Cover for the right end of a home treadmill's base, 30,000 a year. Measure x from the machine's middle, y forward from the deck's rear end, z up from the floor.

- Hides a side tube at x 406 to 456, z 10 to 50, y 1231 to 1989, with bolt heads out to x 470.
- Two 40 x 40 mm cross tubes join it from the inside at y 1570 and 1760, tops at z 50.
- A flat oval upright, 50 x 150 mm, rises through it at x 435, leaning 18° to the rear; its centre is at y 1879 at z 57. It already stands, with 1.5 mm nut heads on its inner face, and only its top is free.
- Two cables enter the upright's inner face at y 1834, z 89.
- A 56 mm wheel, 18 mm wide, turns inward of the tube at x 394.5, y 1250, z 30. The machine tips onto it.
- Forward of y 1600 the deck's skin moves up and down inside x 392; its screw heads reach x 396, but stay above z 130.
- It gets kicked, and must come off for service.

The upright's top is the only way on, so the cover is one shell that slides down it. It is injection moulded in PP, which takes kicks, with 3 mm walls.

A level cut through the leaning upright is 150 / cos 18° = 158 mm long. The slot in the roof is 164 x 54 mm: 3 mm free at each end and 2 mm at each side, enough for the 1.5 mm nut heads.

Everything that enters from the side gets a notch open to the lower rim: both cross tubes, the cables and the wheel. The cover drops over them, and the mould needs no side cores there. The rim stays 10 mm off the floor, and the nose is cut away underneath so that it clears the floor when the machine tips.

Two ears, 3 mm thick, lie on the cross tubes at z 50 with a 4.6 mm screw hole each, reachable from above. The inner wall stands at about x 396 along the front, some 4 mm from the deck's skin.

CAD program (CadQuery, mm):

```python
"""Right base cover."""

from math import radians, tan
import cadquery as cq

WALL = 3  # every moulded shell
CLEAR = 4.6
RIVET_NUT = {8: (11, 16, 1.5, 18, 8), 10: (13, 19, 2, 22, 10)}  # hole, head, head's height, length, thread's length
BASE_TUBE = (40, 50, 2)
BASE_X = 431
BASE_Z = 30
BASE_CROSS, BASE_CROSS_Y = (40, 40, 2), (1570, 1760)
BASE_TOP = BASE_Z + BASE_TUBE[0] / 2
BASE_IN = BASE_X - BASE_TUBE[1] / 2
PAD = (40, 60, 10)
WHEEL_D = 56
WHEEL_Y = 1250
ANGLE = (40, 60, 5)
ANGLE_Z = BASE_TOP + RIVET_NUT[10][2] + ANGLE[2]
COVER_ROWS = [(1190, 380, 464, 106), (1400, 391, 476, 137), (1620, 396, 486, 156), (1830, 396, 492, 163), (2040, 396, 492, 163)]  # y, inner, outer, top
COVER_SIDE, COVER_PLAN = [(1226, 0), (1228, 100), (1520, 200), (1925, 200), (2024, 0)], [(360, 1200), (424, 1200), (510, 1345), (510, 2060), (360, 2060)]
NOSE_R = 45  # at the second corner of the side view
COVER_Z, EAR_X = PAD[2], 378
UPRIGHT = (50, 150, 2)
UPRIGHT_X = 435
UPRIGHT_Y = 1879
LEAN = 18
WIRE_AT = (1834, 89)


def outline(points, t=0):
    """A closed wire through corners (x, y, z), or what lies t inside it."""
    wire = cq.Wire.makePolygon([cq.Vector(*p) for p in points], close=True)
    return wire.offset2D(-t, "intersection")[0] if t else wire


def across(points, x0, x1):
    """A side view (y, z), drawn out along x."""
    return cq.Workplane("YZ", origin=(x0, 0, 0)).polyline(points).close().extrude(x1 - x0)


def upright_y(z):
    return UPRIGHT_Y - (z - ANGLE_Z) * tan(radians(LEAN))


def base_cover_body(t=0):
    rows = []
    for y, x0, x1, top in COVER_ROWS:
        row = [(x0, 0), (x1, 0), (x1 - 5, top - 34), (x1 - 24, top), (x0 + 9, top), (x0 + 3, top - 8)]
        rows.append(outline([(x, y, z) for x, z in row], t))
    side = (
        cq.Workplane("YZ", origin=(-600, 0, 0))
        .add(outline([(-600, y, z) for y, z in COVER_SIDE], t))
        .toPending()
        .extrude(1200)
        .edges(cq.selectors.NearestToPointSelector((0, *COVER_SIDE[1])))
        .fillet(NOSE_R - t)
    )
    past = 1 if t > 0 else 0
    plan = (
        cq.Workplane("XY", origin=(0, 0, -past))
        .add(outline([(x, y, -past) for x, y in COVER_PLAN], t))
        .toPending()
        .extrude(200 - t + past, taper=1.5)
    )
    return cq.Workplane(obj=cq.Solid.makeLoft(rows)).intersect(side).intersect(plan)


def base_cover_notches():
    """Open to the rim: for both cross tubes, the two cables and the wheel, and under the nose, so that it clears the floor when the machine is tipped."""
    half = BASE_CROSS[0] / 2 + 2
    cross = [across([(y - half - 2, 0), (y + half + 17, 0), (y + half, BASE_TOP), (y - half, BASE_TOP)], 360, BASE_IN - 2) for y in BASE_CROSS_Y]
    wire = (
        across([(1808, 0), (1862, 0), (1846, WIRE_AT[1] + 12), (1812, WIRE_AT[1] + 12)], 360, BASE_IN - 2)
        .edges("|X and >Z")
        .fillet(8)
    )
    nose = across([(1200, 0), (1262, 0), (1200, 35)], 360, 500)
    wheel = (
        cq.Workplane("XZ", origin=(0, 1200, 0))
        .polyline([(372, 0), (BASE_IN + 2, 0), (BASE_IN + 0.5, 60), (373.5, 60)])
        .close()
        .extrude(-(WHEEL_Y + WHEEL_D / 2 + 12 - 1200))
    )
    return [*cross, wire, nose, wheel]


# ears, screwed to the cross tubes
ears = (
    cq.Workplane("XY", origin=(0, 0, BASE_TOP))
    .pushPoints([(EAR_X + 8, y) for y in BASE_CROSS_Y])
    .rect(36, 30)
    .extrude(WALL)
    .edges("|Z")
    .fillet(6)
    .cut(
        cq.Workplane("XY", origin=(0, 0, BASE_TOP - 5))
        .pushPoints([(EAR_X, y) for y in BASE_CROSS_Y])
        .circle(CLEAR / 2)
        .extrude(10)
    )
)

below = cq.Workplane("XY").box(1200, 5000, COVER_Z, centered=(True, True, False))
cover = base_cover_body().cut(below).union(ears).cut(base_cover_body(WALL))
for notch in base_cover_notches():
    cover = cover.cut(notch)

upright = (
    cq.Workplane("XY", origin=(UPRIGHT_X, upright_y(COVER_ROWS[-1][3] - 1.5), COVER_ROWS[-1][3] - 15))
    .slot2D(UPRIGHT[1] + 14, UPRIGHT[0] + 4, 90)
    .extrude(20)
)

result = cover.cut(upright)
```
